- Turns the potentiometer that reads the steering angle of a rover's wheel.
- Datum: the steering axis, on the worm wheel's upper face; z up.
- Driving gear: acetal, module 1, 88 teeth, from z = 1 to 5. It turns 188° from stop to stop.
- Sensor: a 6 mm shaft, 55.5 mm from the steering axis, hangs from the cover and ends at z = -5. It allows three turns. The nut that holds it reaches down to z = 8, and the sensor's 10 mm bush to z = 6.
- The worm wheel, 94 mm across, lies under the gear from z = 0 to -12.
- Load: only the friction of the sensor's shaft.
- The reading should have less than half a degree of play at the wheel.
- The zero is set by turning the pinion on the shaft. Greased, inside a closed cover; 12 a year.

The centre distance gives the teeth: 2 × 55.5 - 88 = 23. The sensor then turns 188 × 88/23 = 719°, two of its three turns, so it never meets its own stop if the pinion is clamped with the sensor in mid-travel and the leg midway between its stops: 180° is then spare at each end. On the rear legs that midway point is 60° off straight ahead.

The pinion needs a hub for clamping, and there is room only below. Above the teeth the sensor's bush is 1 mm away, and its nut 3 mm. Below, the worm wheel's rim comes within 8.5 mm of the shaft's axis. A 14 mm hub, 6 mm long, passes it by 1.5 mm.

An M3 set screw in that hub holds any angle, so the zero can be set on assembly. The 4 mm wall gives it eight threads in 7075, where plastic would creep under the screw. Against acetal, aluminium runs quietly at this small load.

The teeth are 4 mm wide like the gear's, and thinned by 0.15 mm. With the same on the gear, play is 0.3 / 44 rad = 0.4°.

It is turned from bar, reamed to 6.02 mm, and hobbed.

CAD program (build123d, mm):

```python
"""Sensor pinion. The z axis is its own axis, 55.5 from the steering axis; z = 0 is the teeth's lower face, 1 above the brief's datum."""

import math
from build123d import *

SENSOR_MODULE = 1
SENSOR_TEETH = 23
BACKLASH = 0.1
Z = Vector(0, 0, 1)
DOWN = (Align.CENTER, Align.CENTER, Align.MAX)


def polar(r, angle, z=0):
    return Vector(r * math.cos(math.radians(angle)), r * math.sin(math.radians(angle)), z)


def radial(r, angles, z):
    return [Plane(origin=polar(r, a, z), z_dir=polar(1, a)).location for a in angles]


def every(count, start=0):
    return [start + 360 * k / count for k in range(count)]


def outline(points, plane=Plane.XY):
    return plane * Face(Wire.make_polygon(points))


def half_section(steps, lead_in=0.4):
    """The section of a turned piece from its corners (diameter, z); outside corners get a lead-in chamfer."""
    corners = [Vector(d / 2, z) for d, z in steps]
    turn = sum(a.cross(b).Z for a, b in zip(corners, corners[1:] + corners[:1]))
    points = []
    for before, p, after in zip(corners[-1:] + corners, corners, corners[1:] + corners[:1]):
        a, b = p - before, after - p
        if lead_in and p.X > 0 and a.cross(b).Z * turn > 0 and abs(a.dot(b)) < 1e-6 and min(a.length, b.length) > 3 * lead_in:
            points += [p - a.normalized() * lead_in, p + b.normalized() * lead_in]
        else:
            points.append(p)
    return outline(points, Plane.XZ)


def gear_outline(module, teeth, backlash=BACKLASH, addendum=1, dedendum=1.25):
    """Involute teeth of 20 degrees, the first one on +x."""
    pitch = module * teeth / 2
    base, tip, root = pitch * math.cos(math.radians(20)), pitch + addendum * module, pitch - dedendum * module
    foot = max(base, root)

    def half_angle(r):
        roll = [math.tan(a) - a for a in (math.radians(20), math.acos(min(base / r, 1)))]
        return math.degrees((math.pi * module / 2 - backlash) / (2 * pitch) + roll[0] - roll[1])

    edges = []
    for a in every(teeth):
        for side in (-1, 1):
            edges.append(Edge.make_three_point_arc(*[polar(r, a + side * half_angle(r)) for r in (foot, (foot + tip) / 2, tip)]))
            if foot > root:
                edges.append(Edge.make_line(*[polar(r, a + side * half_angle(foot)) for r in (root, foot)]))
        edges.append(Edge.make_line(polar(tip, a - half_angle(tip)), polar(tip, a + half_angle(tip))))
        edges.append(Edge.make_line(polar(root, a + half_angle(foot)), polar(root, a + 360 / teeth - half_angle(foot))))
    return Face(Wire(edges))


def prism(face, z0, z1, mode=Mode.ADD):
    extrude(Pos(0, 0, z0) * face, z1 - z0, dir=Z, mode=mode)


def drilled(places, d, depth):
    with Locations(*places):
        Cylinder(d / 2, depth, align=DOWN, mode=Mode.SUBTRACT)


def spur_gear(module, teeth, width, bore, backlash=BACKLASH):
    with BuildPart() as gear:
        prism(gear_outline(module, teeth, backlash), 0, width)
        prism(bore, 0, width, Mode.SUBTRACT)
    return gear.part


def disc(d):
    return Face(Wire.make_circle(d / 2))


SENSOR_PINION_W = 4
SENSOR_HUB = 14
SENSOR_HUB_L = 6
SENSOR_BACKLASH = 0.15
SENSOR_SET = radial(SENSOR_HUB / 2, [20], -SENSOR_HUB_L / 2)


def sensor_pinion_section(d):
    bore, w, end = 6.02, SENSOR_PINION_W, -SENSOR_HUB_L
    return half_section([(bore, end), (SENSOR_HUB, end), (SENSOR_HUB, 0), (d, 0), (d, w), (bore, w)], 0)


with BuildPart() as pinion:
    add(spur_gear(SENSOR_MODULE, SENSOR_TEETH, SENSOR_PINION_W, disc(SENSOR_HUB - 1), SENSOR_BACKLASH))
    revolve(sensor_pinion_section(SENSOR_HUB + 1), Axis.Z)
    drilled(SENSOR_SET, 3, SENSOR_HUB / 2)

result = pinion.part
```
